A spraying drone carries its liquid tank on a tray in the landing frame. This bar spans the frame and supports one end of the tray. We need 400 a year.

- It runs between two level, parallel aluminium tubes of 16 mm diameter, with axes 414.4 mm apart, and is welded to both. All three axes lie in one plane.
- Each of those tubes has a 3 mm vent hole facing the middle of the joint. Any closed hollow in the bar must breathe through it.
- The tray rests on top of the bar, 8 mm above the common plane.
- Two small aluminium brackets, 120 mm to each side of the bar's middle, are welded to its flank and take the tray's bolts.
- In a 3 g landing with a full tank the bar carries about 180 N, spread over its middle 160 mm.
- It gets wet with crop spray and is hosed down daily.

The bending moment at mid-span is 90 x (207 - 40) = 15,000 N mm. A 16 x 1.5 mm tube has a section modulus of 227 mm³, so it sees about 66 MPa there, clear of any weld. Welding softens 6061-T6 to a yield of about 110 MPa beside the seam, but at the brackets the stress stays below 40 MPa. The 16 mm diameter also puts the bar's top at the tray's height with its axis level with the rails.

The bar is sawn from stock tube and both ends are coped to a 16 mm cylinder, so that they sit close against the rails all round, with no gap for the weld to bridge. The ends stop 3 mm short of the rails' axes, which makes the bar 408.4 mm long and leaves blunt tips; a full cope would run out into feather edges that melt away. The bore stays open at both ends and breathes through the rails' vent holes.

CAD program (build123d, mm):

```python
"""Cross bar."""

from functools import cache
from math import radians, tan
from build123d import *

UP = (Align.CENTER, Align.CENTER, Align.MIN)
TUBE_D = 16
TUBE_WALL = 1.5
SKID_X = 235
SKID_Z = 18
SPLAY = 8.5
COPE = 3
RAIL_Z = 204
VENT_D = 3  # of the vent holes in the rails; the bar itself has none


def leg_x(z):
    return SKID_X - (z - SKID_Z) * tan(radians(SPLAY))


RAIL_X = leg_x(RAIL_Z)


def coped_tube(span, vents=()):
    """A straight tube along x between two others that run along z."""
    with BuildPart() as tube:
        with BuildSketch(Plane.YZ):
            Circle(TUBE_D / 2)
            Circle(TUBE_D / 2 - TUBE_WALL, mode=Mode.SUBTRACT)
        extrude(amount=span / 2 - COPE, both=True)
        with Locations((span / 2, 0), (-span / 2, 0)):
            Cylinder(TUBE_D / 2, 2 * TUBE_D, mode=Mode.SUBTRACT)
        for x in vents:
            with Locations((x, 0)):
                Cylinder(VENT_D / 2, TUBE_D, rotation=(-90, 0, 0), align=UP, mode=Mode.SUBTRACT)
    return tube.part


@cache
def make_cross_bar():
    return coped_tube(2 * RAIL_X)


result = make_cross_bar()
```
